- Carries the magnetic field and the torque in the rotor of a two-pole induction motor: 460 W, 1.6 N m, about 2,800 rpm on 50 Hz.
- Stator: bore 56 mm, length 62 mm, 18 slots. The rotor core lies level with it at both ends.
- Shaft: seat 17.05 mm in diameter, with a 21.5 mm collar at the pump end as a stop.
- Cage: an aluminium alloy of about 40% IACS, cast through the core from end to end. Its end rings cover both faces between 26 and 55 mm diameter.
- The core must hold the melt without letting it into the air gap, and stand the preheating.
- Needed: 20,000 a year.
- It runs in a closed motor, in rooms up to 40 °C.

The field changes all the time in this core, so it is stacked from 0.5 mm electrical steel, which limits eddy currents. The sheets can be stamped from the discs that the 56 mm stator bore leaves over.

At 55.4 mm across and 62 mm long, the torque asks for 1.57 / (2 × 0.000149 m³) = 5 kPa of shear at the rim, modest for a small induction motor. The air gap is 0.3 mm.

The cage alloy conducts poorly, so the 16 slots are large: pear-shaped, 5.8 mm wide outside and 4.4 mm inside. That taper leaves teeth of an even 3.7 mm, with no narrow spot to saturate first. A 0.5 mm bridge closes each slot toward the air gap and keeps the melt in.

Sixteen slots against 18 in the stator, skewed by 20° or one stator slot, keep the teeth from lining up all at once. The bore is 17 mm, 0.05 mm tight on the shaft.

The part in FreeCAD (millimetres):

```python
"""Rotor core."""

from math import sqrt
import FreeCAD as App
import Part
from FreeCAD import Vector

CORE_LEN = 62
STATOR_BORE = 56
AIR_GAP = 0.3
SLOTS = 18
BARS = 16
BAR_ENDS = ((24.3, 5.8), (20.8, 4.4))
SKEW = 360 / SLOTS
ROTOR_SEAT_D = 17


def rotor_bars():
    """Pear-shaped, so that the teeth between them are parallel; skewed by one stator slot."""
    (outer, wide), (inner, narrow) = BAR_ENDS
    lean = (wide - narrow) / 2 / (outer - inner)
    flank = [Vector(r - d / 2 * lean, d / 2 * sqrt(1 - lean**2), 0) for r, d in BAR_ENDS]
    other = [Vector(p.x, -p.y, 0) for p in flank]
    section = Part.Wire([
        Part.Arc(flank[0], Vector(outer + wide / 2, 0, 0), other[0]).toShape(),
        Part.makeLine(other[0], other[1]),
        Part.Arc(other[1], Vector(inner - narrow / 2, 0, 0), flank[1]).toShape(),
        Part.makeLine(flank[1], flank[0]),
    ])

    spine = Part.Wire([Part.makeLine(Vector(0, 0, 0), Vector(0, 0, CORE_LEN))])
    helix = Part.Wire(Part.makeHelix(CORE_LEN * 360 / SKEW, CORE_LEN, 1).Edges)
    sweep = Part.BRepOffsetAPI.MakePipeShell(spine)
    sweep.setAuxiliarySpine(helix, True, 0)
    sweep.add(section)
    sweep.build()
    sweep.makeSolid()
    bar = sweep.shape()
    return [bar.rotated(Vector(0, 0, 0), Vector(0, 0, 1), i * 360 / BARS) for i in range(BARS)]


outside = STATOR_BORE - 2 * AIR_GAP

core = Part.makeCylinder(outside / 2, CORE_LEN)
core = core.cut(Part.makeCylinder(ROTOR_SEAT_D / 2, CORE_LEN))
core = core.cut(rotor_bars())

result = core
Part.show(result)
```
